- One bladed row of a turbomolecular pump. It drives gas molecules, which fly at some 470 m/s, downwards.
- Turns at 60,000 rpm, clockwise seen from above, in vacuum; tip speed should be about 350 m/s.
- Shaft seat: Ø24.05. Three of these discs stack on it at a pitch of 11 mm, hub on hub, and the top one meets a Ø32 shoulder.
- Heights from the hub's lower face: the fixed vanes below reach up to 2.5 mm, and the fixed sheet above begins at 9.75 mm. Both have a Ø44 bore.
- Fixed vanes slope at 30°, opposite to the moving blades.
- Surrounding ring: Ø114 bore.
- Moving and fixed parts stay at least 1 mm apart.
- Three per pump, 6,000 a year.

At 60,000 rpm, tips at 56 mm radius run at 352 m/s and clear the surrounding ring by 1 mm. The blades begin at 27 mm, so each root carries 2,810 × 6,283² × (0.056² − 0.027²)/2 = 134 MPa. 7075-T6 bears that with a wide margin.

A single disc lies open all round its rim, so a five-axis mill can reach every blade. There are 20, each 0.8 mm thick and sloped at 30°. At the root they stand 8.5 × sin 30° − 0.8 = 3.4 mm apart, which lets a small cutter through.

The row is 5 mm high, from 3.75 to 8.75 mm. That leaves 1 mm to the sheet above and about 1.25 mm to the vanes below. The Ø40 hub is 11 mm high and sets the pitch of the stack. It stands out on both sides of the row, so that the bore grows evenly at speed. The Ø24 bore is shrunk on with 0.025 mm of interference a side.

CAD program (FreeCAD, mm):

```python
"""Middle rotor disc."""

import FreeCAD as App
import Part
from FreeCAD import Vector
from math import radians, sin, sqrt

TALL_STAGE = 11
MIDDLE_DISC = dict(bore=12, hub=20, high=TALL_STAGE, crown=2.25, root=27, tip=56, row=5, blades=20, angle=30, thick=0.8)


def disc_profile(disc, rim):
    """A rotor disc out to the radius rim; its hub stands out on both sides, so that the bore grows evenly, and spaces it from its neighbours."""
    bore, hub, high = disc["bore"], disc["hub"], disc["high"]
    top = high - disc["crown"]
    bottom = top - disc["row"]
    bevel, fillet = 0.3, 1.5
    mid = fillet * (1 - sqrt(0.5))

    lower = Part.makePolygon([
        Vector(bore, 0, bevel),
        Vector(bore + bevel, 0, 0),
        Vector(hub - bevel, 0, 0),
        Vector(hub, 0, bevel),
        Vector(hub, 0, bottom - fillet),
    ])
    lower_fillet = Part.Arc(
        Vector(hub, 0, bottom - fillet),
        Vector(hub + mid, 0, bottom - mid),
        Vector(hub + fillet, 0, bottom),
    ).toShape()
    row = Part.makePolygon([
        Vector(hub + fillet, 0, bottom),
        Vector(rim, 0, bottom),
        Vector(rim, 0, top),
        Vector(hub + fillet, 0, top),
    ])
    upper_fillet = Part.Arc(
        Vector(hub + fillet, 0, top),
        Vector(hub + mid, 0, top + mid),
        Vector(hub, 0, top + fillet),
    ).toShape()
    upper = Part.makePolygon([
        Vector(hub, 0, top + fillet),
        Vector(hub, 0, high - bevel),
        Vector(hub - bevel, 0, high),
        Vector(bore + bevel, 0, high),
        Vector(bore, 0, high - bevel),
        Vector(bore, 0, bevel),
    ])
    edges = lower.Edges + [lower_fillet] + row.Edges + [upper_fillet] + upper.Edges
    return Part.Face(Part.Wire(edges))


disc = MIDDLE_DISC
axis = Vector(0, 0, 1)
row_bottom = disc["high"] - disc["crown"] - disc["row"]

# One blade, trimmed to the height of the row and to the tip radius
width = disc["row"] / sin(radians(disc["angle"]))
blade = Part.makeBox(disc["tip"], width, disc["thick"], Vector(0, -width / 2, -disc["thick"] / 2))
blade.Placement = App.Placement(
    Vector(disc["root"] - 3, 0, row_bottom + disc["row"] / 2),
    App.Rotation(Vector(1, 0, 0), -disc["angle"]),
)
# The cylinder's seam is turned away from the blade
envelope = Part.makeCylinder(disc["tip"], disc["row"], Vector(0, 0, row_bottom)).rotated(Vector(0, 0, 0), axis, 180)
blade = blade.common(envelope).Solids[0]

blades = [blade.rotated(Vector(0, 0, 0), axis, i * 360 / disc["blades"]) for i in range(disc["blades"])]

rotor = disc_profile(disc, disc["root"]).revolve(Vector(0, 0, 0), axis, 360)
rotor = rotor.multiFuse(blades).removeSplitter()

result = rotor
Part.show(result)
```
